A small actuator shifts a lifter's front carriage sideways, and this part anchors its rod to the chassis. Measured from the upright 10 mm pin, the chassis wall lies 50 mm behind. The rod comes from the right and ends in a 28 mm square clevis. Its slot is 10.2 mm high, is open to the left and has its floor 10.5 mm to the right of the pin. Drawn in, the actuator's 38 mm tube comes within 22 mm of the pin. The force is 6 kN to either side. The height of the welded chassis may be out by 2 mm. The yearly need is 120, for use outdoors.

The tab is a flat S355 plate, laser-cut, reamed for the pin and welded to the wall. It is 6 mm thick in the 10.2 mm slot, so it can sit about 2 mm high or low without binding.

The force acts across the tab, so it bends like a short bracket. Beside the clevis it is 26 mm wide, 18 mm behind the pin: 6,000 × 18 / 676 = 160 N/mm². From there it widens to 56 mm at the wall, where the stress is 96. The slope starts 18 mm behind the pin, clear of the clevis, and passes behind the actuator's tube. The right edge lies 10 mm from the pin, which just clears the slot's floor. The pin presses the hole with 6,000 / (10 × 6) = 100 N/mm². Powder coating covers all but the masked hole.

CAD program (build123d, mm):

```python
"""Rod tab. For the side shift's rod."""

from build123d import *

BULKHEAD_X = -220
SHIFT_AT = (-170, 255)
SHIFT_PIN = 10
SHIFT_TAB_T = 6


def outline(*corners, mode=Mode.ADD):
    """A polygon; a third number rounds that corner."""
    with BuildSketch() as shape:
        Polygon(*[c[:2] for c in corners], align=None)
        for c in corners:
            if len(c) > 2:
                fillet(shape.vertices().sort_by_distance((c[0], c[1], 0))[0], c[2])
    add(shape.sketch, mode=mode)


def holes(d, *points):
    with Locations(*points):
        Circle(d / 2, mode=Mode.SUBTRACT)


root = BULKHEAD_X - SHIFT_AT[0]
with BuildPart() as tab:
    with BuildSketch():
        outline((root, -40), (-18, -10, 6), (16, -10, 3), (16, 16, 10), (root, 16))
        holes(SHIFT_PIN, (0, 0))
    extrude(amount=SHIFT_TAB_T)

result = tab.part
```
